A flat bar, 12 mm thick, ties the two jaws of a log grapple together, and at each end it needs a bearing housing that turns on a 30 mm pin between two lever plates 50 mm apart. The bar lies midway between those plates and pulls with about 85 kN at worst; two steel-backed bronze bushes, 34 mm outside and 20 mm long and good for 140 MPa in motion, are to run on the pin, which delivers grease midway between the plates. It works in mud and rain, and 600 are needed a year.

Between plates 50 mm apart, a length of 48 mm leaves 1 mm of float at each end. The two bushes sit 1 mm inside the ends, and 6 mm stays free between them. Grease from the pin collects there and feeds both. The bushes see 85,000 / (2 × 30 × 20) = 71 MPa, about half of the 140 MPa that they bear in motion.

The bore is 34 mm for the press fit, and the outside 54 mm. The 10 mm wall supports the bushes beyond the thin bar, which holds the hub only over its middle 12 mm.

S355 tube is turned to this plain sleeve and welded through a hole in the bar. Welding shrinks the middle of the bore, so it is reamed afterwards and the bushes go in last. Chamfers of 1 mm lead them in.

The part in FreeCAD (millimetres):

```python
"""Guide hub."""

import FreeCAD as App
import Part
from FreeCAD import Vector

BUSH_OD = 34
END_FLOAT = 1
LEVER_T = 10
LEVER_Y = 98  # from the grapple's middle plane to the outer face of the near lever plate
MID_LEVER_Y = -28  # far face of the other lever plate; minus, as it too lies on the near side of that plane
HUB_OD = 54
HUB_L = MID_LEVER_Y - LEVER_T + LEVER_Y - LEVER_T - 2 * END_FLOAT


def band(inside, outside, z, width):
    """A ring of rectangular section."""
    base = Vector(0, 0, z)
    ring = Part.makeCylinder(outside / 2, width, base)
    return ring.cut(Part.makeCylinder(inside / 2, width, base))


outside = HUB_OD
inside = BUSH_OD
length = HUB_L
edge = 1

piece = band(inside, outside, 0, length)
piece = piece.makeChamfer(edge, [e for e in piece.Edges if isinstance(e.Curve, Part.Circle)])

result = piece
Part.show(result)
```
